A wing servo's case is closed from below by this part, which also supports the control board and lets the lead out. Heights are measured down from its joint with the case above; the plan datum is the case centre.

- Case above: 28.6 x 13.3 mm, with rebates 0.6 mm wide and 0.8 mm deep: two 19.1 mm long, centred at y ±5.9 mm, and one 4.7 mm long, centred at x +13.55 mm.
- Four screws, 1.4 x 24 mm, heads 2.7 mm wide and 1.15 mm high, at x ±12.5, y ±4.9 mm. They cross 13.5 mm of case and must enter the next part by 4.5 to 5 mm. No head may stand out.
- Board: underside 5.3 mm down, 26.2 x 10.9 mm, corners free to be cut. Solder tags reach 5.6 mm down.
- Foam under the board, to be squeezed to 0.7 mm.
- Lead grommet at the -x end: 5.2 mm wide, 3.2 mm high as moulded, to be squeezed to 2.8 mm against the joint, so that it clamps the lead.
- At most 9 mm deep; outdoors, dust.
- 50,000 a year.

The foam sets the floor: 5.3 + 0.7 = 6.0 mm below the joint. With a 1.0 mm wall the cover is 7 mm deep, and the solder tags keep 0.4 mm of air. It is a plain tub in PBT-GF30, moulded with 0.5 degree draft and no slides.

The screw heads sit in corner recesses 1.15 mm deep, so they lie flush and the screws enter the far part by 4.65 mm. A recess that deep would break into the hollow, whose floor is only 1.0 mm thick. A raised ledge in each corner backs it, and the board's corners must be cut round these ledges.

Lips 0.5 mm thick and 0.6 mm high stand on the inner half of the wall, along both sides and at one end. They locate the cover and make a stepped path for dust. The other end has the grommet's notch, open at the joint so that the lead is laid in. The gate's stub lies in a shallow dimple, so it does not stand out of the surface.

CAD program (CadQuery, mm):

```python
"""Bottom cover. Z runs up from its outer face; the joint with the case above, the lower seam, lies at z = 7."""

import math
import cadquery as cq

CASE_L, CASE_T, CASE_R = 28.6, 13.3, 0.9  # at the lower seam
LOW_SEAM = 7.0
WALL, DRAFT = 1.0, 0.5
EDGE_R = 0.3
RECESS_R, RECESS_DEPTH = 1.7, 1.15  # the heads lie flush
DIMPLE_D, DIMPLE_DEPTH, GATE_D = 1.9, 0.2, 0.8
LIP_T = 0.5
LIP_H = 0.6
SIDE_LIP_L, END_LIP_L = 19.0, 4.6
SCREW_X, SCREW_Y = 12.5, 4.9
SCREW_HOLE_D = 1.55
BOSS_R = 1.7
LEDGE_R, LEDGE_Z = 2.5, 1.8  # the ledges back the screw recesses; the board's corners are cut round them
NOTCH_W = 5.2
NOTCH_H = 2.8
SLOPE = math.tan(math.radians(DRAFT))


def level(z):
    return cq.Workplane("XY", origin=(0, 0, z))


def outline():
    """The case in plan."""
    return cq.Sketch().rect(CASE_L, CASE_T).vertices().fillet(CASE_R)


def corners(radius):
    """The four corners of the case in plan, each rounded about its screw."""
    reach = 4
    return (
        cq.Sketch()
        .rarray(2 * (SCREW_X + reach), 2 * (SCREW_Y + reach), 2, 2)
        .rect(2 * (reach + radius), 2 * (reach + radius))
        .reset()
        .vertices()
        .fillet(radius)
    )


def bottom_cover_room():
    """The hollow of the bottom cover, with a ledge in each corner."""
    length, width = CASE_L - 2 * WALL, CASE_T - 2 * WALL
    height = LOW_SEAM - LEDGE_Z
    inset = height * SLOPE

    # Between the walls and screw bosses, which thicken downwards
    bosses = level(LEDGE_Z).placeSketch(corners(BOSS_R + inset)).extrude(height, taper=DRAFT)
    upper = level(LOW_SEAM).rect(length, width).extrude(-height, taper=DRAFT).cut(bosses)

    # Between the ledges
    ledges = level(WALL).placeSketch(corners(LEDGE_R)).extrude(LEDGE_Z - WALL)
    lower = (
        level(WALL)
        .rect(length - 2 * inset, width - 2 * inset)
        .extrude(LEDGE_Z - WALL)
        .cut(ledges)
        .faces("<Z")
        .edges()
        .fillet(EDGE_R)
    )
    return upper.union(lower)


def make_bottom_cover():
    cover = (
        level(LOW_SEAM)
        .placeSketch(outline())
        .extrude(-LOW_SEAM, taper=DRAFT)
        .cut(bottom_cover_room())
    )

    # Recesses for the screw heads, whose rims are rounded with the cover's edge, and the screw holes
    recesses = level(0).placeSketch(corners(RECESS_R)).extrude(RECESS_DEPTH)
    cover = cover.cut(recesses).faces("<Z").edges().fillet(EDGE_R)
    screw_holes = (
        level(0)
        .rarray(2 * SCREW_X, 2 * SCREW_Y, 2, 2)
        .circle(SCREW_HOLE_D / 2)
        .extrude(LOW_SEAM)
    )
    cover = cover.cut(screw_holes)

    # The dimple round the gate's stub
    dimple = (
        cq.Workplane("XZ")
        .polyline(
            [
                (GATE_D / 2, 0),
                (DIMPLE_D / 2, 0),
                (DIMPLE_D / 2 - DIMPLE_DEPTH, DIMPLE_DEPTH),
                (GATE_D / 2 + DIMPLE_DEPTH / 2, DIMPLE_DEPTH),
            ]
        )
        .close()
        .revolve(360, (0, 0, 0), (0, 1, 0))
    )
    cover = cover.cut(dimple)

    # Lips
    side_y, end_x = (size / 2 - WALL + LIP_T / 2 for size in (CASE_T, CASE_L))
    side_lips = (
        level(LOW_SEAM)
        .pushPoints([(0, -side_y), (0, side_y)])
        .rect(SIDE_LIP_L, LIP_T)
        .extrude(LIP_H, taper=5)
    )
    end_lip = level(LOW_SEAM).center(end_x, 0).rect(LIP_T, END_LIP_L).extrude(LIP_H, taper=5)
    cover = cover.union(side_lips).union(end_lip)

    # Notch for the grommet
    notch = level(LOW_SEAM).center(-CASE_L / 2, 0).rect(3 * WALL, NOTCH_W).extrude(-NOTCH_H)
    return cover.cut(notch)


result = make_bottom_cover()
```
